This housing guides a toothed rack and carries the pawl that locks it, between a press tool's handles. Datum: centre of its mouth; y inward along the rack, z across its thickness.

- Rack: 3 mm thick, edges rounded 0.4 mm; back at x 3.45, tooth crests at −3.25. It slides 26 mm; its tip moves from y 23.4 to 49.4.
- Pawl: 2 mm thick, on a 3.9 mm shaft at (−8.3, 30). Its two horns need stops: one at x −14.6 on a face at y 29.6, the other at x −15.3 on an opposite face at y 28.6.
- Spring pin at (−8, 46.5): 2 mm body, 1.3 mm tenon riveted into the rear wall only.
- Handle pin: 4.3 mm at (−20.5, 41.6), between walls 7 mm apart.
- Pull: 0.8 kN, slanted 27° to the rack.
- No welding. 20,000 a year.

One piece of 1 mm DC01 does it, blanked and folded into a channel 3.6 mm wide inside and 5.6 mm outside, so it fits between the handle's walls.

The slanted pull presses the rack sideways, so the rack's back runs on the inside of the fold, with 0.05 mm of play. The bends are tight, 0.5 mm inside, which leaves a 2.6 mm flat for the 2.2 mm flat of the rack's edge.

On the tooth side a lip, 23 mm long, guides the rack when it is drawn right out. It ends 0.4 mm short of the front wall as an open seam, as nothing is welded. It stops before the pawl, which needs to reach the teeth.

A tab bent up from the rear wall stops the pawl: its two faces are one sheet thickness apart, just as the horns need. The spring pin's hole is 2.1 mm in front and 1.4 mm behind, to seat its shoulder. The soft sheet is case-hardened after folding, for wear and strength.

The part in CadQuery (millimetres):

```python
"""Ratchet housing."""

import cadquery as cq

SPAN, PIVOT_Y = 25, 11.3  # these place the handles' pivot in the tool's frame
PIVOT = (-SPAN / 2, PIVOT_Y)
SMALL_HOLE = 4
RIVET_PLAY = 0.1
STEP_PIN, STEP_TENON = 2, 1.3  # body and tenon of the spring pin, which is spun over against its shoulder
STEP_HOLE, STEP_TENON_HOLE = STEP_PIN + RIVET_PLAY, STEP_TENON + RIVET_PLAY
SPLAY = 8
HOUSING_PIN = (90, 12)
SPACER_HOLE = 4.5
STRUT_AT, STRUT_ANGLE = (-8, 62.5), 12.3
CASE_T, CASE_R, CASE_GAP, CASE_L = 1, 0.5, 3.6, 49.5  # tight bends leave the rack a flat to run on
CASE_HALF, WING_Y, WING_X, CASE_EYE = 4.5, 25.2, -12, 4.3  # the eye inside the handle
LIP_L, LIP_RELIEF, LIP_GAP = 23, 0.5, 0.4  # the lip that guides the rack, its relief, and its open seam to the front wall
STOP_X0, STOP_X1, STOP_Y, STOP_Z = -16.2, -13.1, 29.6, 1.5  # the tab that stops the pawl both ways
PAWL_AT, SPRING_PIN = (-8.3, 30), (-8, 46.5)
CASE_W, CASE_FLAT = CASE_GAP + 2 * CASE_T, CASE_HALF - CASE_T - CASE_R
DRIVE_HANDLE = cq.Location((*PIVOT, 0), (0, 0, 1), 90 + SPLAY)
STRUT = cq.Location((*STRUT_AT, 0), (0, 0, 1), STRUT_ANGLE)


def in_strut(frame, point):
    return (STRUT.inverse * frame * cq.Location((*point, 0))).toTuple()[0][:2]


CASE_EYE_AT = in_strut(DRIVE_HANDLE, HOUSING_PIN)


def outline(corners):
    """A polygon with rounded corners."""
    sketch = cq.Sketch().polygon([c[:2] for c in [*corners, corners[0]]])
    for x, y, *radius in corners:
        if radius:
            sketch = sketch.reset().vertices(cq.selectors.NearestToPointSelector((x, y, 0))).fillet(radius[0])
    return sketch.reset()


CASE_WING = [(CASE_EYE_AT[0] - CASE_EYE, CASE_EYE_AT[1] - 2, 4), (CASE_EYE_AT[0] - CASE_EYE, CASE_L, 5)]
FRONT_EDGE = [(-CASE_HALF, 0, 0.5), (-CASE_HALF, WING_Y, 1), (WING_X, WING_Y, 3), *CASE_WING]
STOP_ROOT = STOP_Y + CASE_R
REAR_EDGE = [(LIP_RELIEF - CASE_FLAT, LIP_L, LIP_RELIEF), (LIP_RELIEF - CASE_FLAT, WING_Y, 1.5), (WING_X, WING_Y, 3),
             (WING_X, STOP_ROOT + CASE_T, 0.5), (STOP_X1, STOP_ROOT + CASE_T, 0.5)]  # up to the stop
CASE_HOLES = [(PAWL_AT, SMALL_HOLE, SMALL_HOLE), (SPRING_PIN, STEP_HOLE, STEP_TENON_HOLE), (CASE_EYE_AT, SPACER_HOLE, SPACER_HOLE)]  # front, rear

inner, outer, x = CASE_GAP / 2, CASE_W / 2, CASE_HALF
rear = [(-CASE_FLAT, 0), (-CASE_FLAT, LIP_L), *REAR_EDGE, (STOP_X1, STOP_ROOT), (STOP_X0, STOP_ROOT), *CASE_WING]

fold = outline([(0, -outer), (x, -outer, CASE_R + CASE_T), (x, outer, CASE_R + CASE_T), (0, outer),
                (0, inner), (x - CASE_T, inner, CASE_R), (x - CASE_T, -inner, CASE_R), (0, -inner)])
housing = cq.Workplane("XZ").placeSketch(fold).extrude(-CASE_L)

lip = outline([(0, -outer), (-x, -outer, CASE_R + CASE_T), (-x, inner - LIP_GAP),
               (CASE_T - x, inner - LIP_GAP), (CASE_T - x, -inner, CASE_R), (0, -inner)])
housing = housing.union(cq.Workplane("XZ").placeSketch(lip).extrude(-LIP_L))

stop = outline([(STOP_ROOT + CASE_T, -outer), (STOP_Y - CASE_T, -outer, CASE_R + CASE_T), (STOP_Y - CASE_T, STOP_Z), (STOP_Y, STOP_Z),
                (STOP_Y, -inner, CASE_R), (STOP_ROOT + CASE_T, -inner)])
housing = housing.union(cq.Workplane("YZ").workplane(offset=STOP_X0).placeSketch(stop).extrude(STOP_X1 - STOP_X0))

for side, (z, edge) in enumerate(((inner, FRONT_EDGE), (-outer, rear))):
    wall = outline([(0, 0), *edge, (0, CASE_L)])
    for centre, *d in CASE_HOLES:
        wall = wall.push([centre]).circle(d[side] / 2, mode="s").reset()
    housing = housing.union(cq.Workplane("XY").workplane(offset=z).placeSketch(wall).extrude(CASE_T))

result = housing
```
